Link a small servo to a control surface. Four places on the aircraft use the same link, so 12,000 a year.

Datum: the middle of the hole in the servo's arm. The hole is about 1.5 mm across and the arm 1.5 mm thick, 15 mm long. At the other end is a bought ball link with an M1.6 female thread, 9 mm deep; it measures 16 mm from the ball's centre to its open end. The ball's centre lies 47 mm from the datum, and 2.4 mm to the side of the arm's middle plane. The servo peaks at 0.2 N·m, so the link must push and pull with 13 N. It needs a way to set the surface to neutral, no loose fasteners at the arm, and protection against damp.

Pushing is the harder case. Steel wire of 1.4 mm and 47 mm long buckles at about 175 N, thirteen times the load, and it fits the arm's hole directly. Zinc plating keeps off damp.

A Z-bend at the arm hooks in and cannot fall out, so it needs no clip. Its middle leg is 4.8 mm from centre to centre. With bends of 1.6 mm radius, 1.6 mm of it stays straight, just enough for the 1.5 mm arm. The bend also sets the rod 2.4 mm to the side, in line with the ball. That offset bends the wire with 32 N·mm, about 120 MPa, which the steel carries.

The other end has 8 mm of M1.6 thread. Rolling raises it from the 1.4 mm wire, so no thicker stock is needed. The rod ends 38 mm from the arm's hole and enters the ball link by 7 mm; turning the link sets neutral.

CAD program (CadQuery, mm):

```python
"""Pushrod."""

import cadquery as cq

AILERON_ROD = 47  # from the servo's arm to the ball
ROD_D, ROD_BEND, ROD_JOG, ROD_TOE, ROD_THREAD = 1.4, 1.6, 2.4, 4, 8
LINK_LENGTH = 16
LINK_GRIP = 7

end = AILERON_ROD - LINK_LENGTH + LINK_GRIP
path = (
    cq.Workplane("XZ")
    .moveTo(-ROD_TOE - ROD_BEND, -ROD_JOG)
    .lineTo(-ROD_BEND, -ROD_JOG)
    .tangentArcPoint((0, -ROD_JOG + ROD_BEND), relative=False)
    .lineTo(0, ROD_JOG - ROD_BEND)
    .tangentArcPoint((ROD_BEND, ROD_JOG), relative=False)
    .lineTo(end, ROD_JOG)
    .wire()
)
rod = cq.Workplane("YZ", origin=(end, 0, ROD_JOG)).circle(ROD_D / 2).sweep(path)
thread = (
    cq.Workplane("YZ", origin=(end, 0, ROD_JOG))
    .circle(1.6 / 2)  # M1.6, rolled
    .extrude(-ROD_THREAD)
)

result = rod.union(thread)
```
